At its dock a robot backs against two sprung contacts, and each contact must meet a conductor on the robot's rear, at 29.4 V and 4 A, though it may land 30 mm to either side and 4 mm high or low. The conductor lies on the floor of a plastic recess, 110 × 60 mm, which it shares with a second one 35 mm above or below; from its own middle, brass sleeves of 6 mm diameter for M3 screws come through the wall at x = ±40 mm and carry the current inward. The contacts rub it at every docking indoors, and 4,000 are needed a year.

The part is a flat contact bar. I make it 100 × 12 mm, so a contact that lands 30 mm aside or 4 mm high still finds metal. With 35 mm between centres, 23 mm of plastic separates the two poles.

Brass conducts well and cuts cleanly by laser. An 8 µm nickel layer keeps the rubbed face from tarnishing. At 36 mm² the section is far more than 4 A needs. The thickness of 3 mm comes from the screws.

Contacts slide across the face, so no screw head may stand proud. Two M3 countersinks at ±40 mm sink the heads flush. Each is about 1.7 mm deep and leaves 1.3 mm of brass beneath, which the screw clamps against the sleeve. The ends are full half-circles.

The part in FreeCAD (millimetres):

```python
"""Charging strip."""

import FreeCAD as App
import Part
from FreeCAD import Vector

STRIP_L = 100
STRIP_W = 12
STRIP_T = 3
STRIP_SCREW_X = 40
CLEAR = {2: 2.4, 3: 3.4, 4: 4.5, 6: 6.6, 8: 9, 10: 11}

r = STRIP_W / 2
x_end = STRIP_L / 2 - r
outline = Part.Wire([
    Part.LineSegment(Vector(-x_end, -r, 0), Vector(x_end, -r, 0)).toShape(),
    Part.Arc(Vector(x_end, -r, 0), Vector(STRIP_L / 2, 0, 0), Vector(x_end, r, 0)).toShape(),
    Part.LineSegment(Vector(x_end, r, 0), Vector(-x_end, r, 0)).toShape(),
    Part.Arc(Vector(-x_end, r, 0), Vector(-STRIP_L / 2, 0, 0), Vector(-x_end, -r, 0)).toShape(),
])
strip = Part.Face(outline).extrude(Vector(0, 0, STRIP_T))

hole_r = CLEAR[3] / 2
sink_r = 6.72 / 2  # ISO 10642 M3
sink_depth = sink_r - hole_r  # 90 degree countersink
for x in (-STRIP_SCREW_X, STRIP_SCREW_X):
    strip = strip.cut(Part.makeCylinder(hole_r, STRIP_T + 2, Vector(x, 0, -1)))
    strip = strip.cut(Part.makeCone(hole_r, sink_r, sink_depth, Vector(x, 0, STRIP_T - sink_depth)))

result = strip
Part.show(result)
```
